Three shaft ends on each of our conveyors turn in open bores within people's reach. Please design a cover that a fitter can push in by hand and lever out with a screwdriver.

Depths count from the plate's outer face. The bore is 42 mm for the first 4 mm, then 43 mm. A ball bearing's face lies 7 mm deep. On the shaft's end a 20 mm washer and a screw head turn with it, and the head comes to 1.6 mm below the outer face. The cover carries no load beyond a knock from a passing hand. The hall is dry, 15 to 35 °C. We use 300 a year.

A cover that snaps behind the 4 mm land needs springy material, so I choose acetal. Three hundred a year don't pay for a mould; it is turned from bar, and the fingers are milled.

The face is a disc of 50 x 2 mm. Behind it stands a ring of 41.9 mm, hollowed to 40 mm, which clears the turning washer. Three 16 mm cuts across the ring leave six fingers, each about 5 mm wide and 1 mm thick. Their barbs measure 42.7 mm, so each catches the land by 0.35 mm. A long slope in front lets them in, and a 45° slope behind lets them out again. I estimate 40 N to fit and 90 N to remove, still to be tested.

The fingers are 6.4 mm long and stop 0.6 mm short of the bearing. A notch 1 mm deep under the rim, at a gap between fingers, takes the screwdriver.

The part in build123d (millimetres):

```python
"""Bearing cap."""

from build123d import *

CAP_HOLE = 42
CAP_LAND = 4
CAP_D, CAP_T = 50, 2
PLUG_NECK, PLUG_BARB, PLUG_LEAD, PLUG_L, PLUG_HOLLOW = CAP_HOLE - 0.1, CAP_HOLE + 0.7, 1.7, 6.4, 40
PLUG_GAP, PLUG_GAPS, PRY_AT, PRY_DEEP = 16, (30, 90, 150), 29, 1  # six fingers, which go in with 40 N and out with 90 N; a notch for a screwdriver
UP = (Align.CENTER, Align.CENTER, Align.MIN)


def half_section(points):
    """The half section (radius, z) of a round piece."""
    with BuildSketch(Plane.XZ) as section:
        Polygon(*points, align=None)
    return section.sketch


PLUG_BACK = (PLUG_BARB - PLUG_NECK) / 2  # the barb's back slopes at 45 degrees
PLUG = [(PLUG_BARB / 2 - 0.7, -PLUG_L), (PLUG_BARB / 2, PLUG_LEAD - PLUG_L), (PLUG_BARB / 2, -CAP_LAND - PLUG_BACK), (PLUG_NECK / 2, -CAP_LAND), (PLUG_NECK / 2, 0)]
CAP_RIM = [(CAP_D / 2, 0), (CAP_D / 2, CAP_T)]


def between_fingers():
    """What is cut from a plug, so that its barbs can spring."""
    with BuildSketch() as room:
        Circle(PLUG_HOLLOW / 2)
        for angle in PLUG_GAPS:
            Rectangle(CAP_D, PLUG_GAP, rotation=angle)
    return room.sketch


with BuildPart() as cap:
    revolve(half_section([(0, -PLUG_L), *PLUG, *CAP_RIM, (0, CAP_T)]), Axis.Z)
    extrude(between_fingers(), -PLUG_L, mode=Mode.SUBTRACT)
    with Locations((0, -PRY_AT)):
        Cylinder(PLUG_GAP / 2, PRY_DEEP, align=UP, mode=Mode.SUBTRACT)

result = cap.part
```
